Under a crane magnet's roof, a sprung plunger follows the lifting beam and shows two inductive switches whether the load has landed. At rest its lower rim is z = 0. It may rise 14 mm and sink 10 mm. A bush with a 14 mm bore guides it from z = 47 to 70, in rain. The beam's underside is at z = 98; a pocket in it, 18 mm wide, ends at z = 143, and a 5 mm pin crosses that pocket at z = 133 to draw the plunger up if it sticks. A spring, 24 mm outside, stands at z = -10 and pushes with 129 N when 40 mm long. The switches, 12 mm in diameter, face each other 35 mm apart at z = 5. They see mild steel at 4 mm. They must switch after a rise of 5 mm and see nothing at 12 mm. We make 60 a year.

The plunger works in rain and near strong magnets, so it is turned in one piece from non-magnetic 303 stainless. The switches see stainless at roughly 0.7 of their rated 4 mm, still well over the 1.5 mm gap that a 32 mm cup leaves on each side.

The cup is 33 mm high. Its rim passes the switches' centre after a rise of 5 mm, and at 12 mm it is 1 mm above their upper edges. Its top meets the bush after 14 mm. The bore, 25 mm wide and 30 mm deep, takes the spring and leaves a 3 mm crown.

The rod is 13.92 mm in diameter, for 0.08 mm of play in the bush, and reaches the pocket's end at z = 143. An 8 mm cross hole at z = 133 gives the 5 mm pin 1.5 mm of play all round. The spring does the normal work, and the pin pulls only when the rod lags. Nearly 3 mm of steel remains on each side of the hole.

The model, in CadQuery:

```python
"""Plunger. The solid's z = 0 is the cup's rim.

DECK, ROOF, CEILING, BEAM_Z, MOUNT_Z, CUP_TOP, SPRING_Z and PLUNGER_Z are heights above the magnet's pole faces, 351 mm below that rim.
"""

import cadquery as cq

DECK = 135  # top of the body
BEAM_Z = 449
BEAM_LIFT = 12  # the beam's rise to its upper stop
BEAM_SINK = 8  # the beam's fall to its lower stop
HOOD_H = 284
HOOD_T = 3
ROOF = DECK + HOOD_H
CEILING = ROOF - HOOD_T
WELD_FLANGE = 1
SPACER_L = 10
GUIDE_SPIGOT_H = 7
PLUNGER_D, PLUNGER_PLAY = 14, 0.08
PLUNGER_LIFT, PLUNGER_SINK = BEAM_LIFT + 2, BEAM_SINK + 2  # the beam always reaches its stop first
CUP_D, CUP_BORE, CUP_CROWN = 32, 25, 3
SEAT_DEPTH = 45
DRAW_PIN_H, DRAW_HOLE = 35, 8  # the rod floats on the beam's ISO 8752 pin, whose hole lies well above the beam's loaded lower edge
SPRING_L = 40
MOUNT_Z = CEILING - WELD_FLANGE - SPACER_L
CUP_TOP = MOUNT_Z - GUIDE_SPIGOT_H - PLUNGER_LIFT
SPRING_Z = CUP_TOP - CUP_CROWN - SPRING_L
PLUNGER_Z = SPRING_Z + PLUNGER_SINK
CUP_H = CUP_TOP - PLUNGER_Z
PLUNGER_L, DRAW_HOLE_Z = BEAM_Z + SEAT_DEPTH - PLUNGER_Z, BEAM_Z + DRAW_PIN_H - PLUNGER_Z


def plunger_profile():
    """(radius, z) from the top of the rod down to the cup's rim, which is z = 0."""
    rod, top = (PLUNGER_D - PLUNGER_PLAY) / 2, PLUNGER_L
    return [(rod - 1, top), (rod, top - 2), (rod, CUP_H), (CUP_D / 2, CUP_H), (CUP_D / 2, 0.5), (CUP_D / 2 - 0.5, 0)]


draw_hole = (
    cq.Workplane("YZ", origin=(-PLUNGER_D, 0, DRAW_HOLE_Z))
    .circle(DRAW_HOLE / 2)
    .extrude(2 * PLUNGER_D)
)

plunger = (
    cq.Workplane("XZ")
    .polyline([(0, PLUNGER_L), *plunger_profile(), (0, 0)])
    .close()
    .revolve(360, (0, 0), (0, 1))
    .faces("<Z")
    .workplane(origin=(0, 0, 0))
    .hole(CUP_BORE, CUP_H - CUP_CROWN)  # for the spring
    .cut(draw_hole)
)

result = plunger
```
